Please design the rail that joins two legs along the front, and again along the back, of a welded worktable frame.

Take the middle of the rail's top face as datum, with x along the rail. The legs are 30 mm square and their inner faces stand at x = −410 and +410. Rail and leg tops are level. An 18 mm MDF board lies on top, held by 4.2 × 16 mm tapping screws with 8 mm heads, driven from below at x = −350, 0 and +350. A 30 mm square cross member is welded to the inner side at x = 0. On the front rail, a 3 mm gusset is welded underneath, next to the right leg.

The worst load is 500 N downward at mid-span. The table is used in workshops and moved often. We need 400 rails a year.

The rail has to span 820 mm, weld to 30 mm legs and let short screws reach the board. Square steel tube, 30 × 30 × 1.5 mm, matches the legs and needs only sawing and drilling.

A 16 mm screw can't pass through a 30 mm tube and still hold. Each position therefore has a 10 mm hole in the lower wall, which lets the head through, and a 4.5 mm hole in the upper wall, where the head bears. That leaves 14.5 mm of screw in the 18 mm board. The same holes let hot air out while the ends are welded shut.

The middle hole lies where bending is greatest. There 500 × 820 / 4 = 103 Nm gives roughly 95 MPa, well below the steel's 235 MPa. The sawn ends have their outer edges broken by 0.25 mm.

The model, in build123d:

```python
"""Long rail. The origin is the middle of the tube, 15 mm below the middle of its top face."""

from typing import NamedTuple
from build123d import *

DOWN = (0, 0, -1)
RIGHT = (1, 0, 0)
BACK = (0, 1, 0)
HIGH = (Align.CENTER, Align.CENTER, Align.MAX)
CLEARANCE = {3: 3.4, 4: 4.5, 5: 5.5, 6: 6.6, 8: 9}  # ISO 273 medium
COUNTERBORE = {3: 6.5, 4: 8, 5: 10, 6: 11, 8: 13.5}
POINT = 0.3  # height of a drill's point over its diameter
LEAD_IN = 0.5  # chamfer at a seat's mouth and a shaft's end
EDGE_BREAK = 0.25  # on cut edges that a hand meets
RUN_OUT = 3  # pitches of core hole below a blind thread


class Spots(NamedTuple):
    """Points on one face of a piece, the face's outward normal, and the thickness under them."""
    at: list
    out: tuple
    thick: float


class Holes(NamedTuple):
    """A set of like holes: "drill", "tap", "ream" or just a "lead-in", with a counterbore if bore is set."""
    kind: str
    d: float
    at: list
    out: tuple
    depth: float
    blind: bool
    bore: float = 0
    sink: float = 0
    pitch: float = 0


def drilled(d, spots, depth=None):
    return Holes("drill", d, spots.at, spots.out, depth or spots.thick, bool(depth))


def clear(screw, spots):
    return drilled(CLEARANCE[screw], spots)


def sunk(screw, spots, sink):
    return clear(screw, spots)._replace(bore=COUNTERBORE[screw], sink=sink)


def row(middle, step, count):
    return [middle + step * (k - (count - 1) / 2) for k in range(count)]


TUBE = 30
TUBE_WALL = 1.5
TUBE_R = 3
LEG_X = 425
LONG_RAIL = 2 * LEG_X - TUBE
BOARD_SCREW_X = row(0, 350, 3)
LONG_RAIL_HOLES = [sunk(4, Spots([(x, 0, -TUBE / 2) for x in BOARD_SCREW_X], DOWN, TUBE), TUBE - TUBE_WALL)._replace(bore=10)]


def frame_at(at, out, along=None):
    """A place whose z runs along out, and whose x runs along the other direction."""
    return Plane(origin=at, z_dir=out, x_dir=along or (BACK if abs(out[0]) > 0.9 else RIGHT)).location


def cut(holes):
    for h in holes:
        core = h.d - h.pitch
        tip = h.depth + RUN_OUT * h.pitch
        with Locations(*[frame_at(p, h.out) for p in h.at]):
            Cylinder(h.d / 2, h.depth, align=HIGH, mode=Mode.SUBTRACT)
            if h.bore:
                Cylinder(h.bore / 2, h.sink, align=HIGH, mode=Mode.SUBTRACT)
            if h.kind in ("ream", "lead-in"):
                Cone(h.d / 2, h.d / 2 + LEAD_IN, LEAD_IN, align=HIGH, mode=Mode.SUBTRACT)
            if h.blind:
                Cylinder(core / 2, tip, align=HIGH, mode=Mode.SUBTRACT)
                with Locations((0, 0, -tip)):
                    Cone(0, core / 2, POINT * core, align=HIGH, mode=Mode.SUBTRACT)


length = LONG_RAIL
height = TUBE
holes = LONG_RAIL_HOLES

with BuildPart() as part:
    with BuildSketch(Plane.YZ):
        RectangleRounded(TUBE, height, TUBE_R)
        RectangleRounded(TUBE - 2 * TUBE_WALL, height - 2 * TUBE_WALL, TUBE_R - TUBE_WALL, mode=Mode.SUBTRACT)
    extrude(amount=length / 2, both=True)
    chamfer([e for end in part.faces().filter_by(Axis.X) for e in end.outer_wire().edges()], EDGE_BREAK)
    cut(holes)

result = part.part
```
